In a small four-rotor drone, this part closes the electronics hub and keeps the motors in their seats. Heights are from the hub's rim, which is 32.6 mm inside and 34.9 mm outside: four 6 mm motors stand 30.4 mm out on the diagonals with faces at 4.8 mm, propeller hubs 3.3 mm across start at 5.7 mm, and blades sweep from 7.8 mm up; the 27 mm board's top is at −2.5 mm and must be held down, with status lamps at its centre and two receivers, whose tops reach 4.45 mm, looking out along ±Y from 9.6 mm off centre. Pillars at −1.3 mm, 22.3 mm along the diagonals and 0.85 mm clockwise, bring up 1.4 mm thread-forming screws to 2.2 mm; each motor's two 0.5 mm leads pass on the pillar's other side and rise to the rim's height on their way to the board; and a button at (12.7, −3), whose 5.7 mm top reaches −4.85 mm when its switch bottoms, needs a stop against a 20 N thumb; clockwise propellers go at 135° and 315°, and the tool must open straight.

A single ABS injection moulding covers the hub and reaches out with four arms, 4.6 mm wide and 2.2 mm deep, to a cap on each motor. The cap leaves 0.1 mm beside the can and 0.2 mm over it, so the motor is trapped without being squeezed. A 3.5 mm hole lets the shaft and the propeller's tail through.

Everything inside opens downward, so one core forms it. Four ribs end on the board and clamp it. Beside the board's edge a post reaches down to −4.35 mm, 0.5 mm beyond the button's normal stroke. A second post opposite lets the cover fit either way round. The post doesn't spare the switch: a 20 N thumb bottoms the switch while the button is still 0.5 mm short of the post. Only 0.1 mm parts the switch's click from its end of travel, too little to set a moulded post by. The board's designer is therefore asked for a switch of the same size and travel whose plunger is rated for at least 20 N when bottomed. The clamping rib beside the switch backs up the board against that push, and the post is left to catch the button if the switch gives way.

Screw bosses are 3 mm across with 1.1 mm pilots, which take in 3.5 mm of the screw, its point included. The skirt has openings for the receivers and the motor leads, and a 3.9 mm hole in the roof shows the lamps. Eight windows lighten the roof. Pips on two arms mark where the clockwise propellers go.

CAD program (CadQuery, mm):

```python
"""Cover. Z = 0 lies 17.8 mm below the hub's rim, which is at DECK_Z."""

from math import cos, hypot, radians, sin, tan
import cadquery as cq

WALL = 0.95
DRAFT = 1
RIB_DRAFT = 0.6
WINDOW_FILLET = 0.55
DECK_Z = 17.8
HUB_Z = 3
ROTOR_PITCH = 43
ROTOR_R = hypot(ROTOR_PITCH, ROTOR_PITCH) / 2
MOTOR_D = 6
MOTOR_Z = 22.6  # front face
LEAD_IN = 0.3
COVER_PROFILE = [(2, 25), (13, 23.6), (16.6, 21.4), (16.9, DECK_Z)]
SKIRT_T = 1.15
COVER_WINDOWS = 8
COVER_WINDOW_R = (5.5, 12)
COVER_RIB_W = 1.6
ARM_W = 4.6
ARM_Z = (19.2, 21.4)
CAP_D, CAP_Z, CAP_ROUND = 8.2, 23.8, 1.2
CAP_HOLE_D = 3.5
CAP_PLAY, CAP_LIFT = 0.1, 0.2  # beside and over the can
CAP_WINDOW_W, CAP_WINDOW_Z = 2.4, 21.2
ARM_SCREW_AT = (22.3, -0.85)  # along the arm, and across it to leave the leads one side
PILLAR_Z = (13, 16.5)
CLAMP_AT = (12.4, -3.4)  # ribs that hold the board down
BUTTON_STOP_X, BUTTON_STOP_SIZE = 14.75, (3.4, 1.5)  # post that keys the cover beside the board, and backs up the button
OVERTRAVEL = 0.5  # the switch bottoms this far before the button would meet the post
PIP_D = 0.9
PIP_H = 0.25
PILOT_D = 1.1
ARM_PILOT_L = 4.1
BOSS_D = 3
ROTORS = {"rear right": (45, 1, 40), "rear left": (135, -1, 10), "front left": (225, 1, 47), "front right": (315, -1, 53)}  # arm, sense (1: anticlockwise), blade
BOARD_T = 0.8
BOARD_Z = 14.5
BOARD_TOP = BOARD_Z + BOARD_T
PORT_W = 5.9
BUTTON_AT = (12.7, -3)
BUTTON_GAP = 0.35
SWITCH_H = 1.9
SWITCH_TRAVEL = 0.35  # it clicks at 0.25
BUTTON_TOP = BOARD_Z - SWITCH_H - BUTTON_GAP
BUTTON_STROKE = BUTTON_GAP + SWITCH_TRAVEL


def lean(height, angle=DRAFT):
    return height * tan(radians(angle))


def polar(radius, angle):
    return radius * cos(radians(angle)), radius * sin(radians(angle))


def turned(*points):
    """A solid of revolution about Z through (radius, height) points."""
    return cq.Workplane("XZ").polyline(points).close().revolve(360, (0, 0), (0, 1))


def drafted(d, z, to, angle=DRAFT):
    """A round boss or core pin, d across at z, that widens toward the height "to"."""
    return turned((0, z), (d / 2, z), (d / 2 + lean(abs(to - z), angle), to), (0, to))


def pilot_hole(z, d, depth):
    """A cored hole with a lead-in, from the face at z; depth is negative downward."""
    lead_in_z = z + (LEAD_IN if depth > 0 else -LEAD_IN)
    return turned((0, z), (d / 2 + LEAD_IN, z), (d / 2, lead_in_z), (d / 2, z + depth), (0, z + depth))


def around(shape, first=0, count=4):
    turns = [shape.rotate((0, 0, 0), (0, 0, 1), first + 360 / count * k) for k in range(count)]
    return cq.Workplane("XY").newObject([turn.val() for turn in turns])


def both_ways(shape):
    return around(shape, count=2)


def cover_room():
    """What the core forms inside the cover: the space over the board and the four motor sockets."""
    (_, top), (knee_r, knee_z), (edge_r, edge_z), (foot_r, _) = COVER_PROFILE
    socket_r = MOTOR_D / 2 + CAP_PLAY
    socket = turned(
        (0, DECK_Z),
        (socket_r + 0.15, DECK_Z),
        (socket_r + lean(4, RIB_DRAFT), DECK_Z + 0.5),
        (socket_r, MOTOR_Z - 0.2),
        (socket_r - 0.4, MOTOR_Z + CAP_LIFT),
        (0, MOTOR_Z + CAP_LIFT),
    )
    doorway = (
        cq.Workplane("XY", origin=(foot_r - 3 + 3.5 / 2, 0, DECK_Z))
        .rect(3.5, ARM_W - 0.4)
        .extrude(ARM_Z[0] - DECK_Z, taper=DRAFT)
    )
    lookout = (  # for a side receiver
        cq.Workplane("XY", origin=(0, foot_r - 3 + 3.5 / 2, DECK_Z))
        .rect(PORT_W - 0.4, 3.5)
        .extrude(edge_z - 0.7 - DECK_Z, taper=DRAFT)
    )
    room = turned(
        (0, DECK_Z),
        (foot_r - SKIRT_T, DECK_Z),
        (edge_r - WALL, edge_z - 0.6),
        (knee_r - 0.3, knee_z - WALL),
        (0, top - WALL + 0.25),
    )
    return (
        room.union(around(doorway, 45))
        .union(both_ways(lookout))
        .union(around(socket.translate((ROTOR_R, 0, 0)), 45))
    )


(lamp_r, top), (foot_r, _) = COVER_PROFILE[0], COVER_PROFILE[-1]

arm_top_w = ARM_W - 2 * lean(ARM_Z[1] - ARM_Z[0], 2)
arm = (
    cq.Workplane("YZ", origin=(foot_r - 2, 0, 0))
    .polyline([(-ARM_W / 2, ARM_Z[0]), (ARM_W / 2, ARM_Z[0]), (arm_top_w / 2, ARM_Z[1]), (-arm_top_w / 2, ARM_Z[1])])
    .close()
    .extrude(ROTOR_R - foot_r + 2)
    .edges("|X and >Z")
    .fillet(1)
)

window_foot_w = CAP_WINDOW_W - 2 * lean(3, 3)
window = (
    cq.Workplane("YZ", origin=(MOTOR_D / 2 - 0.3, 0, CAP_WINDOW_Z))
    .polyline([(-window_foot_w / 2, 0), (window_foot_w / 2, 0), (CAP_WINDOW_W / 2, 3), (-CAP_WINDOW_W / 2, 3)])
    .close()
    .extrude(2)
    .edges("|X and <Z")
    .fillet(0.7)
)
cap = (
    drafted(CAP_D - 2 * lean(CAP_Z - DECK_Z, RIB_DRAFT), CAP_Z, DECK_Z, RIB_DRAFT)
    .faces(">Z")
    .edges()
    .fillet(CAP_ROUND)
    .cut(drafted(CAP_HOLE_D, MOTOR_Z - 1, CAP_Z))
)
for angle in (-90, 0, 90):
    cap = cap.cut(window.rotate((0, 0, 0), (0, 0, 1), angle))

window_sketch = cq.Sketch().circle(COVER_WINDOW_R[1]).circle(COVER_WINDOW_R[0], mode="s")
for k in range(COVER_WINDOWS // 2):
    window_sketch = window_sketch.rect(2 * foot_r, COVER_RIB_W, angle=360 / COVER_WINDOWS * k, mode="s")
window_sketch = window_sketch.reset().vertices().fillet(WINDOW_FILLET).reset()
windows = (  # these narrow downward
    cq.Workplane("XY")
    .placeSketch(window_sketch)
    .extrude(top + 1 - ARM_Z[1], taper=DRAFT)
    .rotate((0, 0, 0), (1, 0, 0), 180)
    .translate((0, 0, top + 1))
)

skin = turned((0, DECK_Z), *COVER_PROFILE[::-1], (0, top))
under_roof = turned(
    (0, HUB_Z),
    (foot_r, HUB_Z),
    *[(r - 0.2, z - 0.4) for r, z in COVER_PROFILE[-2:0:-1]],
    (0, COVER_PROFILE[1][1] - 0.4),
)
clamp = (  # a rib from the roof that ends on the board
    cq.Workplane("XY", origin=(CLAMP_AT[0] + 1, CLAMP_AT[1], BOARD_TOP))
    .slot2D(2 + WALL, WALL)
    .extrude(top - BOARD_TOP, taper=-RIB_DRAFT)
    .intersect(under_roof)
)
stop = (  # passes the board's edge; there are two, so that the cover fits either way round
    cq.Workplane("XY", origin=(BUTTON_STOP_X, BUTTON_AT[1], BUTTON_TOP + BUTTON_STROKE + OVERTRAVEL))
    .slot2D(*BUTTON_STOP_SIZE, 90)
    .extrude(top - BUTTON_TOP, taper=-RIB_DRAFT)
    .intersect(under_roof)
)
boss = drafted(BOSS_D, PILLAR_Z[1], ARM_Z[0], RIB_DRAFT).translate((*ARM_SCREW_AT, 0))
pilot = pilot_hole(PILLAR_Z[1], PILOT_D, ARM_PILOT_L).translate((*ARM_SCREW_AT, 0))

cover = (
    skin.union(around(arm, 45))
    .union(around(cap.translate((ROTOR_R, 0, 0)), 45))
    .cut(cover_room())
    .cut(windows)
    .cut(drafted(2 * lamp_r - 0.2, ARM_Z[1], top))  # the status lamps shine through
    .union(around(clamp))
    .union(both_ways(stop))
    .union(around(boss, 45))
    .cut(around(pilot, 45))
)
for angle, sense, _ in ROTORS.values():
    if sense < 0:
        pip = drafted(PIP_D, ARM_Z[1] + PIP_H, ARM_Z[1], 20)
        cover = cover.union(pip.translate((*polar(ROTOR_R - CAP_D / 2 - 1.5, angle), 0)))

result = cover
```
